Design the back of a robot's 32-inch screen unit, 150 a year. It sits high up, so mass counts.

Datum: centre of the back face; x right, y up, z toward the glass.
- An outer frame, 450 × 756 inside with 17 mm corners, screws to it by M3 at z = 13: on the sides at y = ±100 and ±300, on the ends at x = ±70 and ±190.
- M6 mounting screws pass at (±100, ±100), M4 display screws at (±100, ±290).
- Boards need M3 standoffs: video at (±48, −190 ± 24), touch at (±26, 170), speakers at (±175, −270 ± 50). The speakers' boxes, 36 wide and 84 high, reach back to z = 2.
- Three 22 mm sockets at x = 58, y = −40, 6 and 52.
- The display's carriers lie flat against the inside.
- About 55 W of heat must escape, and the speakers must be heard. Hands reach the back.

One shallow tray can close the back, hold the frame and carry the boards. I cut it from 1.5 mm 5052-H32 sheet, light for its place, and bend up four flanges.

The flanges are 22 mm high, which puts the frame's M3 clinch nuts, at 13 mm, well inside them. They stop 17 mm short of each corner, where the frame is rounded, so nothing needs welding there. The boards' standoffs are pressed in, and the M6 and M4 screws get clearance holes.

Heat rises, so vents lie low and high: nine slots of 28 × 3 mm in each of six groups. The lowest two sit behind the speakers and let the sound out; the upper two are at y = 250 to 314. But the speakers' boxes cover the lowest slots at a distance of 0.5 mm, which leaves each group only about 115 of its 740 mm² for air. So two more groups let the air in just above the speakers, at x = ±175 and y = −200 to −136, where all 740 mm² of each stay open. Hands can touch the slots' rear edges, so these are broken by 0.3 mm on a router. The frame and the sockets cover the other edges, except at the four corners: there the sheet ends 3.5 mm short of the frame, and a hand can meet its rear edge. So the router breaks these corners, and the flanges' ends beside them, by 0.3 mm too, while the sheet is still flat.

CAD program (build123d, mm):

```python
"""Screen pan. Its vents, its four corners and the flanges' ends are broken on the back; the frame covers the flanges' long edges, and the sockets their holes."""

import math
from build123d import *

def grid(xs, ys):
    return [(x, y) for x in xs for y in ys]


def four(x, y):
    return grid((-x, x), (-y, y))


SIDES = (1, -1)  # right (+x) and left, as a guest sees them
CLEAR = {3: 3.4, 4: 4.5, 5: 5.5, 6: 6.6, 8: 9}  # ISO 273 clearance holes
CLINCH_HOLE = {3: 4.2, 4: 5.4, 5: 6.4, 6: 8.7}  # seats of self-clinching nuts and standoffs
EDGE = 0.3
PANEL_HOLE = 22.5
SCREEN = (456, 762)
SCREEN_R = 20
SCREEN_T = 45
FRAME_T = 3
PAN_T, PAN_FLANGE, FRAME_SCREW_Z = 1.5, 22, -32
FRAME_SCREW_YS, FRAME_SCREW_XS = (-300, -100, 100, 300), (70, 190)
VESA = 100
CARRIER_SCREW_Y = 290
VIDEO_AT, VIDEO_HOLES = (0, -190), four(48, 24)
TOUCH_AT, TOUCH_HOLES = (0, 170), [(-26, 0), (26, 0)]
SPEAKERS_AT, SPEAKER_HOLES = [(175, -270), (-175, -270)], [(0, -50), (0, 50)]
STANDOFFS = [(x + u, y + v) for (x, y), holes in [(VIDEO_AT, VIDEO_HOLES), (TOUCH_AT, TOUCH_HOLES), *((at, SPEAKER_HOLES) for at in SPEAKERS_AT)] for u, v in holes]
PAN_VENTS, PAN_VENT = [(x, y + k) for x, y in SPEAKERS_AT for k in range(-32, 33, 8)] + grid((-175, 175), [*range(-200, -135, 8), *range(250, 315, 8)]), (28, 3)  # the speakers cover the lowest groups, so the next ones let the air in
PORTS = {"Supply": (58, -40), "Video": (58, 6), "Touch": (58, 52)}  # 22 mm panel sockets in its back
HIGH = (Align.CENTER, Align.CENTER, Align.MAX)


def facing(origin, way):
    """A place whose z points that way."""
    return Location(Plane(origin, z_dir=way))


FRAME_SCREWS = [facing((SCREEN[0] / 2, y, FRAME_SCREW_Z), (1, 0, 0)) for y in FRAME_SCREW_YS] + [facing((x, way * SCREEN[1] / 2, FRAME_SCREW_Z), (0, way, 0)) for x in FRAME_SCREW_XS for way in SIDES]


def drill(points, d, depth, at=Location()):
    """Holes from the plane of at, down against its z."""
    with Locations(*[at * (p if isinstance(p, Location) else Pos(*p)) for p in points]):
        Cylinder(d / 2, depth, align=HIGH, mode=Mode.SUBTRACT)


def through(points, d, at=Location(), reach=10):
    drill(points, d, 2 * reach, at * Pos(0, 0, reach))


def open_rims(face, least=0):
    """A plate's outline, and its cut-outs that are longer than least: the edges that a hand meets."""
    return [face.outer_wire(), *(rim for rim in face.inner_wires() if max(rim.bounding_box().size) > least)]


def break_edges(rims):
    chamfer([edge for rim in rims for edge in rim.edges()], EDGE)


def bent(points, t):
    """The section of a strip of thickness t along these corners of its middle line, bent at an inside radius of t."""
    corners = [Vector(*p) for p in points]
    ways = [(b - a).normalized() for a, b in zip(corners, corners[1:])]
    left, right, inside, outside = [], [], [], []
    for corner, a, b in zip(corners, [ways[0], *ways], [*ways, ways[-1]]):
        mitre = Vector(-(a + b).Y, (a + b).X) * (t / 2 / (1 + a.dot(b)))
        left.append(corner + mitre)
        right.append(corner - mitre)
        if turn := round(a.cross(b).Z, 6):
            inside.append(corner + mitre * math.copysign(1, turn))
            outside.append(corner - mitre * math.copysign(1, turn))
    face = Face(Wire.make_polygon(right + left[::-1]))
    for spots, radius in ((inside, t), (outside, 2 * t)):
        face = face.fillet_2d(radius, [v for v in face.vertices() if any((Vector(v) - p).length < 1e-6 for p in spots)])
    return face


def channel(width, height, t):
    """A U on z = 0, open upward, by its outside sizes."""
    x = (width - t) / 2
    return bent([(-x, height), (-x, t / 2), (x, t / 2), (x, height)], t)


def screen_outline(less):
    with BuildSketch() as outline:
        RectangleRounded(SCREEN[0] - 2 * less, SCREEN[1] - 2 * less, SCREEN_R - less)
    return outline.sketch


def screen_pan_blank():
    width, height = (size - 2 * FRAME_T for size in SCREEN)
    corner = SCREEN_R - FRAME_T
    with BuildPart() as pan:
        extrude(screen_outline(FRAME_T + 2 * PAN_T + 0.5), PAN_T)
        chamfer(pan.edges().group_by(Axis.Z)[0], EDGE)  # stays at the four corners; the channels fill the rest
        for section, across, size, length in ((Plane.XZ, Axis.X, width, height), (Plane.YZ, Axis.Y, height, width)):
            with BuildPart() as flanges:
                extrude(section * channel(size, PAN_FLANGE, PAN_T), length / 2 - corner, both=True)
                chamfer(flanges.edges().filter_by(across).group_by(Axis.Z)[0], EDGE)  # runs on round the bends and up the flanges' ends
        with BuildSketch():
            with Locations(*PAN_VENTS):
                SlotOverall(*PAN_VENT)
        extrude(amount=PAN_T, mode=Mode.SUBTRACT)
        through(PORTS.values(), PANEL_HOLE)
        through(four(VESA, VESA), CLEAR[6])
        through(four(VESA, CARRIER_SCREW_Y), CLEAR[4])
        through(STANDOFFS, CLINCH_HOLE[3])
        drill([Rot(0, 0, turn) * screw for turn in (0, 180) for screw in FRAME_SCREWS], CLINCH_HOLE[3], FRAME_T + PAN_T, Pos(0, 0, SCREEN_T))
    return pan.part


with BuildPart() as pan:
    add(screen_pan_blank())
    break_edges(open_rims(pan.faces().sort_by(Axis.Z)[0], PANEL_HOLE + 1)[1:])

result = pan.part
```
